One ring must hold the actuator of a chemical valve on its body, and let it off again for service. Heights are from the top of the body's neck.

- Neck: external thread M68 × 2 from −11 to 0.
- Actuator flange: 65 mm across, from 1 to 5 mm, to be pulled down with 2,000 N. Above it is a 58 mm collar, then the actuator's housing at 10 mm. The housing is 79 mm across and is welded on only after the ring has been slipped over the collar.
- Eight keys under the flange must reach their keyways before the thread catches. They do so with the actuator about 10 mm above its final height.
- Tube nuts pass 44 mm or more from the axis, below −11.
- Acid fumes, up to 60 °C; no metal.
- Tightened by hand tool, and retightened after the plastics settle.
- A rating label needs a smooth place.
- 6,000 a year.

PVDF stands the fumes and is strong enough for a lasting load. The nut is moulded on an unscrewing core.

It is 75 mm across and 22 high, which leaves about 3.4 mm of wall outside the thread and 1 mm below the housing. A ledge 4 mm thick bears on the flange. The load tries to bend this ledge open, so its inner corner has a 1.5 mm radius.

The lowest 3 mm is an unthreaded skirt. It slides over the neck while the keys find their keyways, and only then does the thread catch.

For 2,000 N the nut needs about 0.16 × 2,000 × 0.068 = 22 N m, so the outside has grip ribs on 24 pitches. Three are left out, and that smooth land takes the label.

The model, in CadQuery:

```python
"""Union nut. z = 0 is its lower edge, 13 mm below the top of the neck; NECK_TOP, FLANGE_Z and NUT_Z count from the valve's foot."""

import math

import cadquery as cq

BORE_DRAFT = 0.5
PLAY = 0.1  # a side: the play of slip fits, and the draft of short walls
UNION_D = 68
NECK_TOP = 59
FLANGE_T = 4
GUIDE_COLLAR_D = 58
TAKE_UP = 1  # under the flange, so that the union nut loads the diaphragm's rim and can be retightened
NUT_Z, NUT_H, NUT_D, NUT_BEVEL = 46, 22, 75, 2.5
NUT_SKIRT = 3  # unthreaded, so that the nut catches only once the keys are in
NUT_RIBS, NUT_RIB_W, NUT_RIB_H, LAND_RIBS, LAND_ANGLE = 24, 4.5, 1.1, 3, -67.5
FLANGE_Z = NECK_TOP + TAKE_UP

r, ledge, bore, step = NUT_D / 2, FLANGE_Z + FLANGE_T - NUT_Z, GUIDE_COLLAR_D / 2 + 0.3, 360 / NUT_RIBS
ledge_fillet = 1.5

nut = cq.Workplane("XY").circle(r).extrude(NUT_H, taper=BORE_DRAFT)

# Grip ribs, left out over a smooth land
root = (NUT_RIB_W + 1) / 2
tip = root - 2 * NUT_RIB_H / math.tan(math.radians(70))
rib = (
    cq.Workplane("XY")
    .polyline([(-NUT_RIB_H, -root), (NUT_RIB_H, -tip), (NUT_RIB_H, tip), (-NUT_RIB_H, root)])
    .close()
    .extrude(NUT_H, taper=BORE_DRAFT)
    .val()
)
ribs = (
    cq.Workplane("XY")
    .polarArray(r, LAND_ANGLE + step * (LAND_RIBS + 1) / 2, 360 - step * (LAND_RIBS + 1), NUT_RIBS - LAND_RIBS)
    .eachpoint(lambda loc: rib.moved(loc))
)
nut = nut.union(ribs)

bevel = (
    cq.Workplane("XZ")
    .polyline([(r - NUT_BEVEL, NUT_H), (r + NUT_BEVEL, NUT_H), (r + NUT_BEVEL, NUT_H - 2 * NUT_BEVEL)])
    .close()
    .revolve(360, (0, 0), (0, 1))
)
cavity = (
    cq.Workplane("XZ")
    .moveTo(0, 0)
    .lineTo(UNION_D / 2 + 0.7, 0)
    .lineTo(UNION_D / 2 + 0.3, NUT_SKIRT - 0.3)
    .lineTo(UNION_D / 2, NUT_SKIRT)
    .lineTo(UNION_D / 2, ledge - ledge_fillet)
    .tangentArcPoint((UNION_D / 2 - ledge_fillet, ledge), relative=False)
    .lineTo(bore, ledge)
    .lineTo(bore + PLAY, NUT_H)
    .lineTo(0, NUT_H)
    .close()
    .revolve(360, (0, 0), (0, 1))
)

result = nut.cut(bevel).cut(cavity)
```
